- An actuator's output: planets drive it, and it turns a valve stem by 90°. Heights run up from the valve's top face.
- Stem: 14 mm square, 15 mm high, in a 17 mm square sleeve that reaches from 0 to 17 mm.
- Bush: 35 mm bore, from 10 mm to its thrust face at 26 mm. An O-ring, 32 × 2 mm, seals at 5.5 mm in a 35.2 mm bore.
- Three planet pins with 7 mm feet, 22.5 mm from the axis, at 120°. The planets run just above 48 mm.
- A ring gear with a 76 mm bore turns round it from 41 to 48 mm and rests on it at 41 mm.
- A camshaft with a 7.5 mm foot stands on its axis.
- Stops: two screw tips at 33.5 mm height, 16 mm left of the axis and 26 mm to either side. They must be met at -4.5° and 94.5°, counted clockwise from above. At 0° the square's sides face left and front.
- Room: 93 mm across.
- 50 Nm rated; 160 Nm by hand against a stop. Wet below the O-ring, greased above. 3,000 a year.

Socket, planet carrier and stop lug in one piece leave no joint to carry the 160 Nm. 42CrMo4 has the strength. Casting saves cutting the steps from 84 mm bar; journals are then turned, and the socket broached.

- **Socket.** 17 mm square and 17.5 mm deep, from the foot at 0.5 mm to 18 mm, for a sleeve that ends at 17 mm. A round recess runs 4 mm further, as room for the chips of a rotary broach. At the O-ring groove 4.1 mm of wall is left outside the square's corners. Above the recess 12 mm of solid steel keeps water from the gears.
- **Lug.** A 34 mm radius disc has two flats, 16 mm from the axis and 99° apart. Each lies square on its screw's tip at its end of travel. The force is 160 Nm/26 mm = 6.2 kN.
- **Head.** 75.94 mm across, it runs in the ring gear, which rests on the 84 mm collar below. That gives the output a second bearing.
- **Pin holes.** 8 mm deep; each pin takes 160 Nm/(3 × 22.5 mm) = 2.4 kN.

CAD program (FreeCAD, mm):

```python
"""Output carrier."""

import math
import FreeCAD as App
import Part
from FreeCAD import Vector

RUN = 0.05
WIDE_RUN = 0.06
SEAL_DEEP = 1.5
SEAL_WIDE = 2.7
SOCKET = 17
OVERTRAVEL = 4.5
BOSS_TOP = 24
JOURNAL = 35
STOP_TIP = -16
PLANET_M = 1
SUN_N = 18
PLANET_N = 27
ORBIT = PLANET_M * (SUN_N + PLANET_N) / 2
LUG_R, LUG_Z, CARRIER_Z, CARRIER_D, RING_Z, CARRIER_TOP, PIN_FOOT, PIN_DEPTH = 34, 28, 38.5, 76, 41, 48, 7, 8
CAMSHAFT_Z = 36
CAMSHAFT_FOOT = 7.5


def polar(r, angle, z):
    return Vector(r * math.cos(math.radians(angle)), r * math.sin(math.radians(angle)), z)


def turned(profile):
    """Revolves (r, z) points about z."""
    points = [Vector(r, 0, z) for r, z in profile]
    face = Part.Face(Part.makePolygon(points + points[:1]))
    return face.revolve(Vector(0, 0, 0), Vector(0, 0, 1), 360)


def tube(bore, d, start, end):
    return [(bore / 2, start), (d / 2, start), (d / 2, end), (bore / 2, end)]


def seal_groove(d, z, depth=SEAL_DEEP, wide=SEAL_WIDE):
    return tube(d - 2 * depth, d + 1, z - wide / 2, z + wide / 2)


SEAL_BORE = JOURNAL + 0.2
PLANETS = [polar(ORBIT, a, CARRIER_TOP - PIN_DEPTH) for a in (0, 120, 240)]
CARRIER_FOOT = [((JOURNAL - RUN) / 2 - 1, 0.5), ((JOURNAL - RUN) / 2, 1.5), ((JOURNAL - RUN) / 2, BOSS_TOP + 2)]
CARRIER_HEAD = [(CARRIER_D / 2 - 0.6, CARRIER_TOP), ((CARRIER_D - WIDE_RUN) / 2, CARRIER_TOP - 0.5), ((CARRIER_D - WIDE_RUN) / 2, RING_Z)]
CARRIER_SEAL_Z, SOCKET_DEPTH = 5.5, 18


def carrier_middle():
    """Hub, flange and the lug that meets the stop screws."""
    hub = turned([(0, BOSS_TOP + 2), (21, BOSS_TOP + 2), (21, CARRIER_Z), (42, CARRIER_Z), (42, RING_Z), (0, RING_Z)])
    # The two stop faces lie -STOP_TIP from the axis and meet at the corner
    half = math.degrees(math.acos(-STOP_TIP / LUG_R))
    start = polar(LUG_R, 270 + OVERTRAVEL + half, LUG_Z)
    end = polar(LUG_R, 180 - OVERTRAVEL - half, LUG_Z)
    corner = polar(-STOP_TIP / math.cos(math.radians(45 + OVERTRAVEL)), 225, LUG_Z)
    outline = Part.Wire([
        Part.Arc(start, polar(LUG_R, 45, LUG_Z), end).toShape(),
        Part.LineSegment(end, corner).toShape(),
        Part.LineSegment(corner, start).toShape(),
    ])
    lug = Part.Face(outline).extrude(Vector(0, 0, CARRIER_Z - LUG_Z))
    return hub.fuse(lug)


journal = turned([(0, 0.5), *CARRIER_FOOT, (0, BOSS_TOP + 2)])
head = turned([(0, CARRIER_TOP), *CARRIER_HEAD, (0, RING_Z)])
part = carrier_middle().multiFuse([journal, head]).removeSplitter()

part = part.cut(turned(seal_groove(SEAL_BORE, CARRIER_SEAL_Z)))
socket = Part.makeBox(SOCKET, SOCKET, SOCKET_DEPTH, Vector(-SOCKET / 2, -SOCKET / 2, 0))
part = part.cut(Part.makeCylinder((SOCKET + 0.5) / 2, SOCKET_DEPTH + 4))
part = part.cut(socket)
for planet in PLANETS:
    part = part.cut(Part.makeCylinder(PIN_FOOT / 2, PIN_DEPTH, planet))
part = part.cut(Part.makeCylinder(CAMSHAFT_FOOT / 2, CARRIER_TOP - CAMSHAFT_Z + 2, Vector(0, 0, CAMSHAFT_Z - 2)))

result = part.removeSplitter()
Part.show(result)
```
